Job: hold the middle of a plastic cover's outer wall down to the floor plate of an outdoor robot. Datum is the outside of the cover at its rim; the rim lies 7 mm above the floor's top face.

The cover is 2.2 mm thick and leans inward by 3 degrees. It has one 4.5 mm hole, 15 mm above the rim, for an M4 screw from outside. The floor has two holes for M4 screws from below, 18 mm in from the datum and 16 mm apart; the screws stand 5 mm out of the floor.

The cover comes off for service, and then nobody can reach behind its wall to hold a nut. Wind lifts this point with up to 45 N. Keep within 40 mm along the wall and 30 mm inward. Quantity: 400 a year, two on each robot.

An angle between floor and wall is all this takes: 2 mm 5052 sheet, 32 mm wide, laser cut and folded once. The fold isn't square. The upright leans the cover's 3 degrees, so the wall lies flat on it and isn't pulled out of shape by the screw.

Three 5.4 mm holes take M4 clinch nuts, one in the upright and two in the foot. All screws then go in from outside or below, with nothing to hold behind.

The foot reaches 25 mm in, 7 mm past its screws, and the upright ends 23 mm above the rim. With 45 N of lift, the foot bends about its screws, some 15 mm from the wall: 0.67 N m. Across the two holes 21 mm of width remain, or 14 mm³, so the stress is about 48 MPa. 5052-H32 takes that easily. The sheet is tumbled to take off the edges.

The part in CadQuery (millimetres):

```python
"""Cover tab. Holds the middle of the cover's outer wall.

Y points outward, from the cover's outside at its rim. Z points up; the rim lies at z = 20, and the floor's top face at z = 13.
"""

import math
import cadquery as cq

SIDES = 1, -1
RIM_Z = 20
COVER_DRAFT = 3
COVER_WALL = 2.2
COVER_SCREW_Z = 35
LEAN = math.tan(math.radians(COVER_DRAFT))
BASE_TOP = 13
BRACKET_T = 2
BRACKET_R = 2
BRACKET_Z = (18, 43)
BRACKET_FOOT = 25
BRACKET_SCREW_IN = 18
TAB_WIDTH = 32
TAB_SCREW_Y = 8
CLINCH = {4: (5.4, 7.9), 5: (6.4, 8.7)}  # hole, body


def on_wall(z, depth):
    """A point at this depth behind the cover's outside: outward from the rim, and upward."""
    return -(z - RIM_Z) * LEAN - depth * math.hypot(1, LEAN), z


def tab_outline():
    """The section of the bent sheet, with sharp corners."""
    foot_top = BASE_TOP + BRACKET_T
    y, z = on_wall(BRACKET_Z[1], COVER_WALL + BRACKET_T / 2)
    dy = BRACKET_T / 2 * math.cos(math.radians(COVER_DRAFT))
    dz = BRACKET_T / 2 * math.sin(math.radians(COVER_DRAFT))
    return [
        (-BRACKET_FOOT, BASE_TOP),
        on_wall(BASE_TOP, COVER_WALL),
        (y + dy, z + dz),
        (y - dy, z - dz),
        on_wall(foot_top, COVER_WALL + BRACKET_T),
        (-BRACKET_FOOT, foot_top),
    ]


def bracket_wall(x, z):
    """A workplane on a bracket's wall, behind the spot of the cover's outside that lies z high."""
    outside = cq.Plane(origin=(x, *on_wall(z, 0)), xDir=(1, 0, 0), normal=(0, 1, LEAN))
    return cq.Workplane(outside).workplane(offset=-COVER_WALL)


outline = tab_outline()
tab = (
    cq.Workplane("YZ")
    .polyline(outline)
    .close()
    .extrude(TAB_WIDTH / 2, both=True)
    .edges(cq.selectors.NearestToPointSelector((0, *outline[1])))
    .fillet(BRACKET_R + BRACKET_T)
    .edges(cq.selectors.NearestToPointSelector((0, *outline[4])))
    .fillet(BRACKET_R)
)

wall_hole = bracket_wall(0, COVER_SCREW_Z).circle(CLINCH[4][0] / 2).extrude(2 * BRACKET_T, both=True)
foot_holes = (
    cq.Workplane("XY", origin=(0, 0, BASE_TOP))
    .pushPoints([(s * TAB_SCREW_Y, -BRACKET_SCREW_IN) for s in SIDES])
    .circle(CLINCH[4][0] / 2)
    .extrude(2 * BRACKET_T, both=True)
)

result = tab.cut(wall_hole).cut(foot_holes)
```
